An arm joins one motor to the body of a quadcopter that weighs 5.4 kg loaded, and users change it in the field by sliding it outward; one shape serves all four corners, 40,000 a year. Measured along it from the aircraft's centre, two plates 7 mm apart grip it out to 41 mm, with 3 mm dowels at 7 and 28 and M3 screws through at 13 and 34, and its neighbours lie at 75.2° and 104.8° to it; a brace takes an M3 screw from below at 62, a leg grips a 12 mm width from 149 to 173, and the motor, 37 mm across with a 5.7 mm screw head under its middle, stands at 214.6 on four M3 screws on a 19 mm circle, at 45° to the arm. Motor leads lie on the top face, the motor pulls up with 24 N, and a hard landing puts 1.5 J into the leg.

Landing decides the material. Full thrust gives 24 N × 153 mm at the brace hole, where 14 by 7 mm is left (114 mm³), only 32 MPa, but I estimate up to 420 MPa in the hard landing. That calls for 7075-T6, which yields near 500; it is still to be tested. The arm is routed from 7 mm plate.

It stays 18 mm wide to 45 mm out, then tapers to the leg's 12 mm as the bending falls. The root is mitred to clear the next arm and slit by an open slot 3.04 mm wide with a flared mouth. With the screws out, it slides straight off the dowels.

The brace hole is tapped, and its top is countersunk because the leads lie over it. A 9 mm hole clears the motor's screw head. Beyond the motor two lobes reach 19.5 mm from its axis, 1 mm past the motor's rim, and take a knock from the aircraft's front, rear or side before it does.

CAD program (FreeCAD, mm):

```python
"""Arm. One arm serves all four corners. With its two screws and its brace screw out, it slides from between the plates."""

import math
import FreeCAD as App
import Part
from FreeCAD import Vector

MOTOR_X, MOTOR_Y = 170, 131
REACH = math.hypot(MOTOR_X, MOTOR_Y)
ARM_ANGLE = math.degrees(math.atan2(MOTOR_Y, MOTOR_X))
M3_CLEAR = 3.2
ARM_T, ARM_ROOT_W, ARM_NECK_W = 7, 18, 12
ARM_TAPER, ARM_FLARE = (45, 140), (180, 197)  # along the arm
ARM_ROOT_GAP, ARM_NOSE, FORK_LEAD = 0.2, 4, 0.5  # the mitred root, its blunt end and the lead-in of its fork
ARM_SCREWS, ARM_DOWELS = (13, 34), (7, 28)  # along the arm
DOWEL_D = 3
DOWEL_SLIP = 0.04
BRACE_AT = 62
BRACE_SINK = 3.8
PAD_R, PAD_HOLE = 14.5, 9
LOBE_AT, LOBE_R, LOBE_ANGLE = 14, 5.5, 45
LOBE_FILLET = 4
MOTOR_PCD = 19


def polar(r, angle):
    return Vector(r * math.cos(math.radians(angle)), r * math.sin(math.radians(angle)), 0)


def outline(points):
    """A face through corners (u, v) or (u, v, radius)."""
    runs = []
    for k, p in enumerate(points):
        here = Vector(p[0], p[1], 0)
        back, on = ((Vector(q[0], q[1], 0) - here).normalize() for q in (points[k - 1], points[(k + 1) % len(points)]))
        if len(p) == 2:
            runs.append([here])
            continue
        half = back.getAngle(on) / 2
        run = p[2] / math.tan(half)
        runs.append([here + back * run, here + (back + on).normalize() * (p[2] / math.sin(half) - p[2]), here + on * run])
    edges = []
    for run, following in zip(runs, runs[1:] + runs[:1]):
        if len(run) == 3:
            edges.append(Part.Arc(*run).toShape())
        if (following[0] - run[-1]).Length > 1e-6:
            edges.append(Part.LineSegment(run[-1], following[0]).toShape())
    return Part.Face(Part.Wire(edges))


Z = Vector(0, 0, 1)
MOTOR_HOLES = [polar(MOTOR_PCD / 2, 45 + 90 * k) for k in range(4)]


def motor_pad():
    """The round pad with its two lobes, filleted where they meet, about the origin."""
    ring = PAD_R + LOBE_FILLET
    turn = math.degrees(math.acos((ring**2 + LOBE_AT**2 - (LOBE_R + LOBE_FILLET) ** 2) / (2 * ring * LOBE_AT)))
    edges = []
    for lobe_angle, pad_angle in ((-LOBE_ANGLE, 0), (LOBE_ANGLE, 180)):
        lobe = polar(LOBE_AT, lobe_angle)
        start, end = lobe_angle - turn, lobe_angle + turn
        fillets = []
        for angle in (start, end):
            centre = polar(ring, angle)
            to_pad = (polar(PAD_R, angle) - centre).normalize()
            to_lobe = (lobe - centre).normalize()
            middle = (to_pad + to_lobe).normalize()
            fillets.append([polar(PAD_R, angle), centre + middle * LOBE_FILLET, centre + to_lobe * LOBE_FILLET])
        edges.append(Part.Arc(*fillets[0]).toShape())
        edges.append(Part.Arc(fillets[0][-1], polar(LOBE_AT + LOBE_R, lobe_angle), fillets[1][-1]).toShape())
        edges.append(Part.Arc(*reversed(fillets[1])).toShape())
        edges.append(Part.Arc(polar(PAD_R, end), polar(PAD_R, pad_angle), polar(PAD_R, -end)).toShape())
    return Part.Face(Part.Wire(edges))


def arm_fork():
    """The open slot by which an arm slides onto its two dowels."""
    w, end = (DOWEL_D + DOWEL_SLIP) / 2, ARM_DOWELS[1]
    flank = [(end, w), (ARM_NOSE + 3 * FORK_LEAD, w), (ARM_NOSE, w + FORK_LEAD), (0, w + FORK_LEAD)]
    sides = Part.makePolygon([Vector(s, t, 0) for s, t in [*flank, *[(s, -t) for s, t in reversed(flank)]]])
    tip = Part.Arc(Vector(end, -w, 0), Vector(end + w, 0, 0), Vector(end, w, 0)).toShape()
    return Part.Face(Part.Wire([*sides.Edges, tip]))


def hole(x, y, r):
    return Part.makeCylinder(r, ARM_T + 2, Vector(x, y, -ARM_T - 1))


forked = True

root, neck = ARM_ROOT_W / 2, ARM_NECK_W / 2
slope = math.tan(math.radians(ARM_ANGLE))
mitre = [(ARM_NOSE, (ARM_NOSE - ARM_ROOT_GAP) * slope), (ARM_ROOT_GAP + root / slope, root)]
side = [*mitre, (ARM_TAPER[0], root), (ARM_TAPER[1], neck), (ARM_FLARE[0], neck, 40), (ARM_FLARE[1] + 11, PAD_R - 1.5)]
arm = outline([*[(p[0], -p[1], *p[2:]) for p in side], *reversed(side)]).extrude(Z * -ARM_T)
pad = motor_pad().extrude(Z * -ARM_T)
pad.translate(Vector(REACH, 0, 0))
arm = arm.fuse(pad).removeSplitter()

for s in ARM_SCREWS:
    arm = arm.cut(hole(s, 0, M3_CLEAR / 2))
for p in MOTOR_HOLES:
    arm = arm.cut(hole(REACH + p.x, p.y, M3_CLEAR / 2))
arm = arm.cut(hole(REACH, 0, PAD_HOLE / 2))

arm = arm.cut(hole(BRACE_AT, 0, 1.5))  # M3
sink = BRACE_SINK / 2 - 1.5
arm = arm.cut(Part.makeCone(1.5, BRACE_SINK / 2, sink, Vector(BRACE_AT, 0, -sink)))

if forked:
    arm = arm.cut(arm_fork().extrude(Z * -ARM_T))

result = arm.removeSplitter()
Part.show(result)
```
